Between the two wheels on each side of a small toy rover, three of these gears pass the drive along, 300,000 a year in all. Each turns on a fixed 2.0 mm steel pin between two bosses 4.95 mm apart, and meshes at 30.0 mm centres with 50-tooth gears of module 0.6 and 20 degrees; the middle one is also driven, at 18.78 mm, by a 12-tooth pinion with a profile shift of +0.3. With one wheel off the floor the whole 0.131 N m passes through; in normal running the gears turn at about 86 rpm, in a greased, closed case.

The centre distance and module call for 50 teeth, which leaves width, body and bearing to choose. At 0.131 N m the tooth force is 0.131 / 0.015 = 8.7 N. With a 4 mm face the root stress is about 8.7 / (4 x 0.6 x 0.4) = 9 MPa, low for acetal, which also runs on steel with little grease.

An idler is pushed the same way by both neighbours, so its pin sees 17.5 N. The hub is 4.7 mm long, which keeps the pressure near 2 MPa and leaves 0.25 mm of end play. The bore is 2.15 mm, chamfered at both ends so that it finds the pin.

A solid disc 4 mm thick would cool slowly and sink. The body is therefore dished from one side to a 1.6 mm web, with a rim about 1.5 mm thick under the teeth. Each tooth is 0.06 mm thinner than nominal for backlash. The whole gear lies in one mould half, so its teeth have no parting line.

CAD program (FreeCAD, mm):

```python
"""Idler gear."""

import math
import FreeCAD as App
import Part
from FreeCAD import Vector

THIN = 1.6  # walls of the small mouldings
DRAFT = 0.6
LEAD_IN = 0.3
BIG_MODULE, BIG_TEETH = 0.6, 50
BACKLASH = 0.06  # off each tooth
BIG_T = 4
BIG_HUB = 4.7
PIN_BORE = 2.15


def polar(r, degrees):
    return Vector(r * math.cos(math.radians(degrees)), r * math.sin(math.radians(degrees)), 0)


def lean(height):
    """How far a drafted face leans over a height."""
    return abs(height) * math.tan(math.radians(DRAFT))


def post(x, y, tip, root, r):
    """A drafted round post, of radius r at its tip."""
    return Part.makeCone(r + lean(tip - root), r, abs(tip - root), Vector(x, y, root), Vector(0, 0, tip - root))


def lead_in(x, y, z, d, way, size=LEAD_IN):
    """The chamfer at a hole's mouth, in a face that looks up (way 1) or down (-1)."""
    return Part.makeCone(d / 2 + size, d / 2 - 0.1, size + 0.1, Vector(x, y, z), Vector(0, 0, -way))


def teeth(module, count, shift=0.0):
    """An involute gear's outline, 20 degrees, with a tooth on +x."""
    pressure, pitch = math.radians(20), module * count / 2
    base, root, tip = pitch * math.cos(pressure), pitch - module * (1.25 - shift), pitch + module * (1 + shift)
    thick = module * (math.pi / 2 + 2 * shift * math.tan(pressure)) - BACKLASH

    def involute(a):
        return math.tan(a) - a

    def half(r):
        return math.degrees(thick / 2 / pitch + involute(pressure) - involute(math.acos(min(base / r, 1))))

    def at(r, way, k):
        return polar(r, k * 360 / count + way * half(r))

    start, edges = max(base, root), []
    middle = (start + tip) / 2
    for k in range(count):
        if start > root:
            edges.append(Part.LineSegment(at(root, -1, k), at(start, -1, k)).toShape())
        edges.append(Part.Arc(at(start, -1, k), at(middle, -1, k), at(tip, -1, k)).toShape())
        edges.append(Part.LineSegment(at(tip, -1, k), at(tip, 1, k)).toShape())
        edges.append(Part.Arc(at(tip, 1, k), at(middle, 1, k), at(start, 1, k)).toShape())
        if start > root:
            edges.append(Part.LineSegment(at(start, 1, k), at(root, 1, k)).toShape())
        edges.append(Part.LineSegment(at(root, 1, k), at(root, -1, (k + 1) % count)).toShape())
    return Part.Face(Part.Wire(edges))


hub_r = 2.4
hub_from = 0
hub_to = BIG_HUB
bore = PIN_BORE

gear = teeth(BIG_MODULE, BIG_TEETH).extrude(Vector(0, 0, BIG_T))
gear = gear.cut(post(0, 0, THIN, BIG_T + 1, BIG_MODULE * BIG_TEETH / 2 - 2.3))
gear = gear.fuse(post(0, 0, hub_to, THIN / 2, hub_r)).removeSplitter()
gear = gear.cut(Part.makeCylinder(bore / 2, hub_to - hub_from + 2, Vector(0, 0, hub_from - 1)))
gear = gear.cut(lead_in(0, 0, hub_from, bore, -1))
gear = gear.cut(lead_in(0, 0, hub_to, bore, 1))

result = gear
Part.show(result)
```
